We need the front cross member of a welded robot frame. It runs between two upright side plates whose inner faces are 568 mm apart, and it stands on the base plate. Two ribs meet its front face 120 mm to each side of the middle. Each pushes up with 3.5 kN, acting 78 mm ahead of that face. Lengthwise there is little room: castor wheels sweep past in front and lever hubs turn behind, with 37 mm between the two. The frame is painted and works indoors; we build 500 a year.

The load bends this member and twists it, because the ribs push well ahead of it. A closed section suits both, so I saw it from 70 × 30 × 3 rectangular hollow section in S355, 568 long, with square ends to weld to the side plates. The 30 width leaves about 7 mm of the 37 to share between castors and levers.

Standing on edge, the section has a modulus of about 8.7 cm³. Bending is 3.5 kN × 164 mm = 575 N m, or 66 MPa. Each rib adds 3.5 kN × 93 mm = 326 N m of twist, which makes about 30 MPa of shear in the 3 mm wall. A flat bar of the same width would be far heavier for that twist. There are no holes, so a saw cut is the only operation before welding.

The model, in OpenSCAD:

```openscad
// Cross tube, drawn about its own centre: its length runs along z, its height along y and its width along x.

$fn = 96;

WEB_Y = 284;
CROSS_TUBE = [30, 70, 3];
eps = 0.01;

w = CROSS_TUBE[0];
h = CROSS_TUBE[1];
wall = CROSS_TUBE[2];

// A rectangle with rounded corners, centred on the origin.
module rounded(w, h, r) {
    offset(r = r)
        square([w - 2 * r, h - 2 * r], center = true);
}

difference() {
    linear_extrude(height = 2 * WEB_Y, center = true)
        rounded(w, h, 2 * wall);
    linear_extrude(height = 2 * (WEB_Y + eps), center = true)
        rounded(w - 2 * wall, h - 2 * wall, wall);
}
```
